- One of two landing skids under a 2.05 kg quadcopter, left and right. 2,400 a year.
- Datum: the craft's centre, on the underside of its lower plate; u forward, v left.
- Two clamps hold its ends on lines at 45° fore and aft, from 92 to 120 mm out, with axes 2.8 mm below the plate. Each has a rubber sleeve of 4 mm bore up to 112 mm and a 4.1 mm eye from 116 mm.
- The belly hangs up to 9.3 mm below the plate and needs 80 mm of air beneath it.
- A battery cover 93 mm wide drops out between the skids.
- A camera lens at u = 145, v = 16, level with the plate, must see 35° off the vertical.
- Hard landing: 165 N up each leg. Wet ground, stubble.

Bent 4 mm stainless rod makes runner, legs and feet in one piece, and wet ground doesn't rust it. Four bends of 6 mm centreline radius are enough; the two feet turn out of the skid's plane to follow the 45° clamps.

The runner lies 60 mm off the centreline and is 120 mm long. That leaves 116 mm between the rods for the 93 mm cover, and keeps the skid about 44° off the lens's vertical. The legs put the plate 99.5 mm above the ground, so the belly has 90 mm.

The weak place is the foot. If the sleeve holds firm at its mouth, 165 N × 7 mm / 6.3 mm³ is about 185 MPa. If the rubber gives and the load moves to the sleeve's middle, it is about 450 MPa. The rod should be hard-drawn, and a hard landing has to be tested.

The part in CadQuery (millimetres):

```python
"""Skid, as it sits on the left. The origin is the middle of the runner's axis, 60 mm left of the craft's centre and 97.5 mm below the lower plate's underside; x is forward, y left, z up."""

import math
import cadquery as cq

TUBE = 25
ARM_Z = 114.5
ARM_BOTTOM = ARM_Z - TUBE / 2
LOWER_T = 2.5
LOWER_Z = ARM_BOTTOM - LOWER_T
ROD_D, ROD_BEND, SKID_HALF = 4, 6, 60
FOOT_END = 120  # from the craft's centre to a foot's tip, along the clamps' 45° line
FOOT_SEAT = 5.6


def skid_points():
    """From the tip of one foot, down, along the runner and up to the other; the runner's axis is at z = 0."""
    top, foot = LOWER_Z - (FOOT_SEAT + ROD_D) / 2, FOOT_END / math.sqrt(2)
    return [(foot, foot - SKID_HALF, top), (SKID_HALF, 0, top), (SKID_HALF, 0, 0), (-SKID_HALF, 0, 0), (-SKID_HALF, 0, top), (-foot, foot - SKID_HALF, top)]


points = [cq.Vector(*p) for p in skid_points()]
way = [(b - a).normalized() for a, b in zip(points, points[1:])]

edges = []
start = points[0]
for corner, into, out in zip(points[1:], way, way[1:]):
    bend = corner - into * ROD_BEND
    edges.append(cq.Edge.makeLine(start, bend))
    start = corner + out * ROD_BEND
    edges.append(cq.Edge.makeTangentArc(bend, into, start))
edges.append(cq.Edge.makeLine(start, points[-1]))
path = cq.Wire.assembleEdges(edges)

skid = (
    cq.Workplane(cq.Plane(origin=points[0], normal=way[0]))
    .circle(ROD_D / 2)
    .sweep(path)
)

result = skid
```
